- Closes a small port in a laser head, through which a technician looks at the collimating lens.
- The port is an M12 × 1 thread in a flat face, which is the datum. The beam's bore begins 19.5 mm behind it.
- Round the thread is a recess 16.2 mm across and 1.2 mm deep, holding a 12 × 1.5 mm O-ring.
- The face is 60 mm wide, with the port in its middle.
- Opened and shut by hand, without tools, perhaps monthly; it must be easy to spot.
- Behind the port runs an invisible laser beam of up to 2 kW, and no switch senses the knob. The laser must be locked off before the port is opened.
- No dust or fume may get in. No pressure, no load beyond finger torque.
- 200 needed per year.

Fingers need a rim to hold, and the O-ring needs a flat face to press it. One turned piece gives both. The head is 27 mm across, so it covers the 16.2 mm recess with 5 mm to spare and lands on the block's face. This limits the O-ring's squeeze to what the recess allows, however hard the knob is turned.

The stud reaches 9 mm in, with 7 mm of M12 × 1 thread, and ends more than 10 mm short of the beam. A 10.4 mm relief under the head lets the thread run out, so the head seats fully.

The rim is 6 mm high for the fingers, and the head slopes in above it to 11 mm in all.

6061 is light and turns and threads in one clamping. Red anodising marks it as a piece to be opened by hand. It doesn't warn of the beam, though, and the knob comes off just as easily with the laser on, which can blind whoever looks in. So the block's designer is asked for a label of 12 × 40 mm, "Invisible laser radiation: lock off the laser before opening", on the block's face beside the knob, where 16.5 mm is left. The laser head mustn't be used without this label.

CAD program (CadQuery, mm):

```python
"""Inspection knob."""

import cadquery as cq

LEAD = 0.5  # lead-in chamfer of bores, spigots and shaft ends

# A fine thread on a turned piece, from its mouth to its end along z.
THREAD_D = 12
THREAD_PITCH = 1
THREAD_START = -9
THREAD_END = -2


def relief_d(d, pitch):
    return d - 1.2 * pitch - 0.4


def stud(d, pitch, start, end):
    """Outline of a threaded spigot with its relief, from its tip to the shoulder at z = 0."""
    return [
        (d - 2 * LEAD, start),
        (d, start + LEAD),
        (d, end),
        (relief_d(d, pitch), end),
        (relief_d(d, pitch), 0),
    ]


# points (diameter, z)
KNOB = [
    (0, THREAD_START),
    *stud(THREAD_D, THREAD_PITCH, THREAD_START, THREAD_END),
    (27 - 2 * LEAD, 0),
    (27, LEAD),
    (27, 6),
    (22, 9.5),
    (12, 11),
    (0, 11),
]

result = (
    cq.Workplane("XZ")
    .polyline([(d / 2, z) for d, z in KNOB])
    .close()
    .revolve(360, (0, 0), (0, 1))
)
```
